Datum: centre of the car's flat deck; x rearward, z up, in mm.
- Carries a tilting toy turret and lifts off the deck with it.
- Deck: octagon, 82 long, 89 wide. Four screw heads, 4.9 across, stand 1.6 above it at x ±9, y ±38.5. Sockets at y ±21.5: 12.2 across at the bottom, 12.5 at the mouth, 14.2 deep.
- Four 12 x 3 magnets at x ±23, y ±17.5, undersides at z 1, above a welded 1 mm plate.
- Contact block 5 x 22.5 at x -6, up to z 4.2; its cable and plug need 5 x 17.
- Tilt axis: x 6, z 27. Trunnions 8 across, flats 6.4, must not turn; a screw driven up from below, head 4.9 across, holds each at y ±33.3. Turret 57.2 wide there.
- Turret underside: flat, 5.5 below the axis, to 52 behind it; round belly, radius 19.5, notched from 257° to 303° about the axis (0° rearward, 90° up), within 8.5 of the middle.
- Travel: -5° to +25°.
- Forced barrel: 2.4 N m. Dripping water.
- 60,000 a year.

It is one ABS moulding, open below: a 6 mm high octagonal plate with two hollow ears, all with 1.8 mm walls, save about 1 mm under the plate's bevel. The ears' holes copy the flatted trunnions, so these cannot turn. Two slides form them.

Below, four cups hold the magnets. Two spigots, 12 mm across and 14 mm long, slide straight out of the sockets but wedge when the turret is tipped. Ribs under the plate, 1.5 mm thick, run from skirt to skirt and carry the ears' moment.

Two posts stand in the belly's notch, from 262° to 278°. The notch ends meet them after 5 degrees one way and 25 the other. A forced barrel puts 2.4 / 0.0185 = 130 N on them, or 65 N each. With a lever of 2.5 mm that is some 12 MPa at their feet.

At full elevation the turret's tail comes down to the plate's rear edge. A bevel, 3.6 mm wide at the top, leaves about 0.3 mm there. A collar 2.3 mm high round the cable slot keeps standing water out of the contacts.

CAD program (build123d, mm):

```python
"""Pedestal. The deck, here called the saddle, lies at z = 93. Ribs from skirt to skirt take the ears' moment when the turret is forced against a stop."""

import math
from build123d import *

PLAN, SIDE, END = Plane.XY, Plane.XZ, Plane.YZ  # sketch planes; their heights run up, to the left and to the tail
BOTH = (-1, 1)
DOWN = (0, 0, -1)


def polar(radius, angle, about=(0, 0)):
    return (about[0] + radius * math.cos(math.radians(angle)), about[1] + radius * math.sin(math.radians(angle)))


def rect(u0, u1, v0, v1, r=0):
    return [(u0, v0, r), (u1, v0, r), (u1, v1, r), (u0, v1, r)]


def around(centre, width, height, r=0):
    return rect(centre[0] - width / 2, centre[0] + width / 2, centre[1] - height / 2, centre[1] + height / 2, r)


def paired(half):
    """An outline and its mirror image across the second axis."""
    return [*half, *[(-p[0], *p[1:]) for p in half[::-1]]]


def slope(angle):
    return math.tan(math.radians(angle))


SHELL = 1.8
THIN = 1.5
DRAFT, FINE, LEAST = 1.0, 0.6, 0.55  # on walls; on ribs and bosses; in holes
SHUT_OFF, CREASE = 4, 30  # the lean where one half of a mould shuts on the other; walls that turn by more than that are rounded inside
LEAD_IN = 0.5
OCTAGON = paired([(21, -44.5), (41, -22.5), (41, 22.5), (21, 44.5)])
SADDLE_TOP = 93
MAGNET, MAGNETS, MAGNET_SKIN = (12, 3), [(a * 23, b * 17.5) for a in BOTH for b in BOTH], 1  # each is shut in behind a wall
SPIGOTS, SPIGOT_D, SPIGOT_LENGTH = [(0, s * 21.5) for s in BOTH], 12, 14  # the turret lifts straight off, but a knock that tips it wedges these
CONTACT, CONTACT_AT, CONTACT_SLOT = (5, 22.5), (-6, 0), 17  # seven spring contacts at 2.54 mm; the slot passes their block endwise, or a JST PH-7 plug
PEDESTAL_TOP = 99
PIVOT = (6, 120)
EAR_Y, EAR_FOOT, EAR_FOOT_Y, EAR_FOOT_TOP, EAR_LEDGE, EAR_BEVEL = (28.5, 38), (-19.5, 20), 42, 104, 112, 1.2
LEAD_COLLAR = 2.3  # keeps water on the pedestal out of the contacts
EAR_SIDE = [(-19.3, 97), (-17.5, 108), (-1, 128, 5), (17, 128, 4.5), (18.6, 97)]
TRUNNION_D = 8
TRUNNION_FLATS = 6.4
STOP_ANGLES, STOP_Y, STOP_TOP = (262, 278), (6, 8.4), 17.4  # two posts under the turret's belly, about the pivot


def moved_in(points, inset):
    """The corners of an outline that lies inset inside the given one."""
    corners = [Vector(p[0], p[1]) for p in points]
    way = math.copysign(1, sum(a.cross(b).Z for a, b in zip(corners, corners[1:] + corners[:1])))
    moved = []
    for k, corner in enumerate(corners):
        a, b = (corner - corners[k - 1]).normalized(), (corners[(k + 1) % len(corners)] - corner).normalized()
        corner += Vector(0, 0, way).cross(a + b) * (inset / (1 + a.dot(b)))
        r = points[k][2] if len(points[k]) > 2 else 0
        moved.append((corner.X, corner.Y, max(r - inset * math.copysign(1, way * a.cross(b).Z), 0.6) if r and inset else r))
    return moved[::int(way)]


def outline(points, plane=PLAN, height=0, inset=0):
    """A sketch of straight lines and corner radii."""
    points, turns = moved_in(points, inset), []
    corners = [Vector(p[0], p[1]) for p in points]
    for k, corner in enumerate(corners):
        a, b = (corner - corners[k - 1]).normalized(), (corners[(k + 1) % len(corners)] - corner).normalized()
        r, half = points[k][2], math.radians(a.get_angle(b)) / 2
        turns.append((corner - a * r * math.tan(half), corner + (b - a).normalized() * (r / math.cos(half) - r), corner + b * r * math.tan(half)) if r else (corner,))
    edges = []
    for turn, following in zip(turns, turns[1:] + turns[:1]):
        edges += [Edge.make_three_point_arc(*turn)] if len(turn) > 1 else []
        edges += [Edge.make_line(turn[-1], following[0])] if (turn[-1] - following[0]).length > 1e-6 else []
    return Face(Wire(edges)).moved(plane.offset(height).location)


def facing(plane, start, end):
    way = math.copysign(1, end - start)
    return Plane(plane.origin + plane.z_dir * start, plane.x_dir, plane.z_dir * way), way


def block(points, plane, start, end, draft=DRAFT, inset=0):
    """An outline extruded from start to end, narrowing by the draft."""
    base, way = facing(plane, start, end)
    face, rise = outline([(p[0], way * p[1], *p[2:]) for p in points], inset=inset), (0, 0, abs(end - start))
    return (Solid.extrude_taper(face, rise, draft) if draft else Solid.extrude(face, rise)).moved(base.location)


def peg(at, plane, d, start, end, draft=FINE):
    """A round boss or hole of diameter d at its end, wider toward its start by the draft."""
    base, way = facing(plane, start, end)
    base, length = Plane(base.from_local_coords((at[0], way * at[1], 0)), base.x_dir, base.z_dir), abs(end - start)
    return Solid.make_cone(d / 2 + length * slope(draft), d / 2, length, base) if draft else Solid.make_cylinder(d / 2, length, base)


def rod(at, plane, d, start, end):
    return peg(at, plane, d, start, end, 0)


def hole(at, plane, d, mouth, end):
    """A cored hole of diameter d at its end."""
    return peg(at, plane, d, mouth, end, LEAST)


def box(x0, x1, y0, y1, z0, z1):
    return block(rect(x0, x1, y0, y1), PLAN, z0, z1, 0)


def lofted(plane, tiers):
    """A ruled loft through (height, outline, inset)."""
    return Solid.make_loft([outline(points, plane, height, inset).outer_wire() for height, points, inset in tiers], ruled=True)


def common(a, b):
    return a.intersect(b).solids()[0]


def pad(*solids):
    add(list(solids))


def pocket(*solids):
    add(list(solids), mode=Mode.SUBTRACT)


def creases(solid):
    """The sharp outer edges of a solid."""
    sides, found = {}, []
    for face in solid.faces():
        for edge in face.edges():
            sides.setdefault(edge, []).append(face)
    for edge, faces in sides.items():
        at = edge.position_at(0.5)
        a, b = faces[0].normal_at(at), faces[-1].normal_at(at)
        if a.get_angle(b) > CREASE and not solid.is_inside(at + (a - b).normalized() * 0.05):
            found.append(edge)
    return found


def coved(hollow, wall, mouth=DOWN, where=lambda at: True):
    """A shell's hollow, rounded so that the walls meet in a radius of half their thickness; it stays sharp at its mouth. Without a wall it stays as it is."""
    if not wall:
        return hollow
    solid = hollow.solids()[0]
    rim = solid.faces().sort_by(Axis((0, 0, 0), mouth))[-1].edges()
    return solid.fillet(wall / 2, [edge for edge in creases(solid) if edge not in rim and where(edge @ 0.5)])


ORIGIN = (0, 0)
MAGNET_ZS = (SADDLE_TOP - MAGNET_SKIN - MAGNET[1], SADDLE_TOP + MAGNET_SKIN)  # in the saddle, in the pedestal
SPIGOT_END = SADDLE_TOP - SPIGOT_LENGTH


def contact_slot(start, end):
    return block(around(CONTACT_AT, CONTACT[0] + 0.1, CONTACT_SLOT, 0.5), PLAN, start, end, 0)


def trunnion_section(play):
    d, flats = TRUNNION_D + play, TRUNNION_FLATS + play
    return common(rod(ORIGIN, PLAN, d, -1, 0), box(-d, d, -flats / 2, flats / 2, -2, 1)).faces().sort_by(Axis.Z)[-1]


def trunnion_hole(side, from_y, to_y):
    return Solid.extrude(trunnion_section(0).moved(Plane((PIVOT[0], side * from_y, PIVOT[1]), (1, 0, 0), (0, 1, 0)).location), (0, side * (to_y - from_y), 0))


def pedestal_skin(inset=0):
    knee, solids = PEDESTAL_TOP - 2.6, []
    for s in BOTH:
        foot = rect(*EAR_FOOT, s * EAR_Y[0], s * EAR_FOOT_Y, 1)
        step = rect(EAR_FOOT[0] - 1, EAR_FOOT[1], s * (EAR_Y[0] + 0.4), s * (EAR_FOOT_Y - 0.8))
        bevel = [(-s * (EAR_Y[1] - EAR_BEVEL - 0.3), EAR_SIDE, inset), (-s * (EAR_Y[1] + 1), EAR_SIDE, inset or EAR_BEVEL + 1.3)]
        ear = common(lofted(SIDE, [(-s * 20, EAR_SIDE, inset), *bevel]), block(rect(-30, 30, s * EAR_Y[0], s * EAR_Y[1]), PLAN, knee - 1, 130, FINE, inset))
        solids += [block(foot, PLAN, knee - 1, EAR_FOOT_TOP - inset, FINE, inset), ear]
        ledge = [(0, knee), (s * EAR_FOOT_Y, knee), (s * EAR_FOOT_Y, EAR_LEDGE - 3.5), (s * (EAR_Y[1] - 1), EAR_LEDGE), (0, EAR_LEDGE)]
        solids += [common(common(block(step, PLAN, knee, EAR_LEDGE, DRAFT, inset), block(ledge, END, -30, 30, 0, inset)), block(EAR_SIDE, SIDE, -50, 50, 0, 0.3 + inset))]
    if inset:
        return coved(block(OCTAGON, PLAN, SADDLE_TOP - 1, PEDESTAL_TOP - inset, 8, inset - 0.2), inset).fuse(*[coved(solid, inset) for solid in solids])
    bevel = lofted(PLAN, [(knee, OCTAGON, (knee - SADDLE_TOP) * slope(DRAFT)), (PEDESTAL_TOP, OCTAGON, 3.6)])
    return block(OCTAGON, PLAN, SADDLE_TOP, knee).fuse(bevel).fuse(*solids)


def tilt_stop(side):
    """A post that the ends of the notch in the turret's belly meet; it leans as they do."""
    post = block([polar(r, a, PIVOT) for r, a in zip((STOP_TOP, 22, 22, STOP_TOP), sorted(STOP_ANGLES * 2))], SIDE, 0, -side * 10, SHUT_OFF, -STOP_Y[1] * slope(SHUT_OFF))
    return common(post, block(rect(-10, 20, side * STOP_Y[0], side * STOP_Y[1]), PLAN, PEDESTAL_TOP - 1, PEDESTAL_TOP + 5, FINE))


ribs = [*[rect(-45, 45, s * (EAR_Y[0] + 0.1), s * (EAR_Y[0] + 0.1 + THIN)) for s in BOTH],
        *[rect(x - THIN / 2, x + THIN / 2, s * MAGNETS[-1][1], s * 50) for x in (EAR_FOOT[0] - 0.5, EAR_FOOT[1] + 0.5) for s in BOTH]]
sole = MAGNET_ZS[1]
with BuildPart() as pedestal:
    add(pedestal_skin())
    pocket(pedestal_skin(SHELL).cut(*[block(rib, PLAN, PEDESTAL_TOP, sole, FINE) for rib in ribs]))
    pad(*[peg(at, PLAN, MAGNET[0] + 2.6, PEDESTAL_TOP - 1, sole) for at in MAGNETS], *[peg(at, PLAN, SPIGOT_D, PEDESTAL_TOP - 1, SPIGOT_END, LEAST) for at in SPIGOTS])
    chamfer(pedestal.edges().group_by(Axis.Z)[0], LEAD_IN)
    pad(block(around(CONTACT_AT, CONTACT[0] + 2.8, CONTACT[1] + 2.8), PLAN, PEDESTAL_TOP - 1, sole), *[tilt_stop(s) for s in BOTH],
        block(around(CONTACT_AT, CONTACT[0] + 2.5, CONTACT_SLOT + 2.4, 1.5), PLAN, PEDESTAL_TOP, PEDESTAL_TOP + LEAD_COLLAR))
    pocket(*[hole(at, PLAN, MAGNET[0] + 0.1, SADDLE_TOP, sole + MAGNET[1]) for at in MAGNETS],
           *[hole(at, PLAN, SPIGOT_D - 2 * THIN - 0.4, SPIGOT_END, PEDESTAL_TOP - SHELL) for at in SPIGOTS],
           block(around(CONTACT_AT, CONTACT[0] + 0.1, CONTACT[1] + 0.1), PLAN, PEDESTAL_TOP - SHELL, SADDLE_TOP, -FINE))
    pocket(contact_slot(PEDESTAL_TOP - 2 * SHELL, PEDESTAL_TOP + LEAD_COLLAR), *[trunnion_hole(s, EAR_Y[0] - 1, EAR_Y[1] + 1) for s in BOTH])

result = pedestal.part
```
